This is the inside of one goods compartment in a hotel robot, which needs 4,000 a year: it takes an order 260 wide, 190 high and 290 mm deep, up to 10 kg, and bottles mustn't roll toward the door. The datum is the compartment's floor where it crosses the front faces of two uprights, on the centre line. The uprights are 20 mm wide, centred at ±166 mm, with M4 threads 25 and 215 mm up. The mouth reaches 45 mm forward, flush with a facing whose window is 307 × 272 mm. A shelf close under the floor carries the load and falls 1 degree to the rear. Other structure begins 320 mm behind the datum. A light bar on the back wall needs a lead hole 230 mm up. A separate sill, bonded to the floor across the mouth, stands 16 mm high. The robot drives with the door behind it and speeds up at 0.5 m/s² at most. Guests see and wipe the inside.

A deep, smooth box with no seams to trap dirt suits injection moulding, in ABS with 3 mm walls. The core leaves through the mouth, so the inside tapers by 1 degree per side: 300 × 265 mm at the uprights and about 290 × 255 at the back.

That draft alone would make the floor rise toward the back and send bottles to the door. The whole liner is therefore tilted by 2 degrees, which leaves a fall of 1 degree to the rear, the same as the shelf's. That keeps bottles from the door only while the robot stands or drives steadily on the level. Speeding up at 0.5 m/s² is worth a slope of 2.9 degrees the other way, so bottles then roll toward the door, and it is the sill that holds them in. The need is thus missed while the robot speeds up. With goods aboard, its controller must keep below 0.17 m/s², which is as much as a fall of 1 degree offsets.

A flange 350 mm wide lies on the uprights and takes four M4 screws. The mould parts at its back face. Ahead of it, the outside tapers forward while the inside widens, so the wall thins to about 1.7 mm at the foot of the mouth and 1.5 mm at its head, and slips into the facing's window.

The long corners have a 15 mm radius at the uprights, which shrinks to 10 mm at the back, and the back edges 5 mm, for wiping. One 8 mm hole in the back wall passes the light's lead.

The part in FreeCAD (millimetres):

```python
"""Bay liner. Its origin lies on the bay's floor, at the back of its flange; y is the way that it leaves the mould.
It is drawn untilted: in the robot its back is turned down by 2 degrees, so that the light's hole, at 240 here, lies 230 above the datum."""

import math
import FreeCAD as App
import Part
from FreeCAD import Vector

HEIGHT = 972
WALL = 3  # of all mouldings
DRAFT, LONG_DRAFT = 1, 0.6  # degrees; the lesser on the outside ahead of the flange
RIB_ROOT = 0.8
REAR_POST = (166, 160)
BAY_W = 300
BAY_H = 265
BAY_D = 330
BAY_R = 15
BAY_MOUTH = 45
BAY_TILT = 2
LINER_SCREWS = (25, 215)
BAY_LIGHT_Z = 240
CLEAR = {3: 3.4, 4: 4.5, 5: 5.5, 6: 6.6, 8: 9}  # clearance holes
SIDES = (1, -1)


def tan(degrees):
    return math.tan(math.radians(degrees))


def mirrored(*points):
    return [(s * x, y) for x, y in points for s in SIDES]


def rounded(y, w, h, radius):
    """An upright rounded rectangle across the robot, at the middle of the bay's height."""
    x, z = w / 2 - radius, h / 2 - radius
    arcs = []
    for i, (cx, cz) in enumerate([(x, z), (-x, z), (-x, -z), (x, -z)]):
        angles = [math.radians(90 * i + a) for a in (0, 45, 90)]
        arcs.append([Vector(cx + radius * math.cos(a), y, BAY_H / 2 + cz + radius * math.sin(a)) for a in angles])
    edges = []
    for i, arc in enumerate(arcs):
        edges.append(Part.Arc(*arc).toShape())
        edges.append(Part.LineSegment(arc[2], arcs[(i + 1) % 4][0]).toShape())
    return Part.Wire(edges)


def block(start, end, w, h, radius, taper):
    """A rounded block that narrows from its start to its end along y."""
    inset = abs(end - start) * tan(taper)
    return Part.makeLoft([rounded(start, w, h, radius),
                          rounded(end, w - 2 * inset, h - 2 * inset, radius - inset)], True, True)


def bores(points, d):
    """Drilled holes along y, right through what lies there."""
    return [Part.makeCylinder(d / 2, 2 * HEIGHT, Vector(x, -HEIGHT, z), Vector(0, 1, 0)) for x, z in points]


BAY_BACK, BAY_NOSE = BAY_D - BAY_MOUTH, BAY_MOUTH + 15  # from the flange to the back wall, and to beyond the mouth
UPRIGHT = App.Rotation(Vector(1, 0, 0), BAY_TILT)  # from the robot's uprights to the liner's frame


def bay_body(grow):
    """The room of a bay, or with grow its liner's outside, drafted from beyond the mouth to the back."""
    more = grow + BAY_NOSE * tan(DRAFT)
    back = BAY_BACK + grow
    body = block(-BAY_NOSE, back, BAY_W + 2 * more, BAY_H + 2 * more, BAY_R + more, DRAFT)
    return body.makeFillet(5 + grow, [e for e in body.Edges if e.CenterOfMass.y > back - 0.01])


def bay_slice(solid, back, front):
    """What lies of a solid between two planes that stand upright in the robot, so far ahead of the front uprights."""
    slab = Part.makeBox(2 * BAY_D, front - back, 2 * BAY_D, Vector(-BAY_D, -front, -BAY_D / 2))
    slab.rotate(Vector(0, 0, 0), Vector(1, 0, 0), BAY_TILT)
    return solid.common(slab)


def bay_band(height):
    """A block as wide as the liner's flange, across its mouth."""
    return Part.Face(rounded(WALL, 2 * REAR_POST[0] + 18, height, 4)).extrude(Vector(0, -BAY_NOSE, 0))


def bay_walls():
    """The liner's outside, behind its flange and in front of it."""
    rear = bay_slice(bay_body(WALL), -BAY_D, WALL / 2)
    front = block(0, -BAY_NOSE, BAY_W + 2 * WALL, BAY_H + 2 * WALL, BAY_R + WALL, LONG_DRAFT)
    return rear.fuse(bay_slice(front, WALL / 2, BAY_MOUTH)).removeSplitter()


def flange_roots():
    """The rounds in which the flange meets the side walls; at top and bottom it is all but flush."""
    roots = bay_walls().fuse(bay_slice(bay_band(BAY_H + 4 * WALL), 0, WALL)).removeSplitter()
    edges = []
    for e in roots.Edges:
        c = e.CenterOfMass
        ahead = -UPRIGHT.inverted().multVec(c).y
        on_flange = min(abs(ahead), abs(ahead - WALL)) < 0.01
        # the flange's own outline lies further out
        if on_flange and abs(c.x) < BAY_W / 2 + 2 * WALL and abs(c.z - BAY_H / 2) < BAY_H / 2 + 1.5 * WALL:
            edges.append(e)
    return roots.makeFillet(RIB_ROOT, edges).common(bay_band(BAY_H - 2 * WALL))


screws = [UPRIGHT.multVec(Vector(REAR_POST[0], -WALL / 2, z)) for z in LINER_SCREWS]
liner = bay_walls()
liner = liner.fuse(bay_slice(bay_band(BAY_H + 2 * WALL + 0.8), 0, WALL)).removeSplitter()
liner = liner.fuse(flange_roots()).removeSplitter()
liner = liner.cut(bay_body(0))
liner = liner.cut(bores(mirrored(*[(screw.x, screw.z) for screw in screws]), CLEAR[4]))
liner = liner.cut(bores([(0, BAY_LIGHT_Z)], 8))  # for the light's lead

result = liner.removeSplitter()
Part.show(result)
```
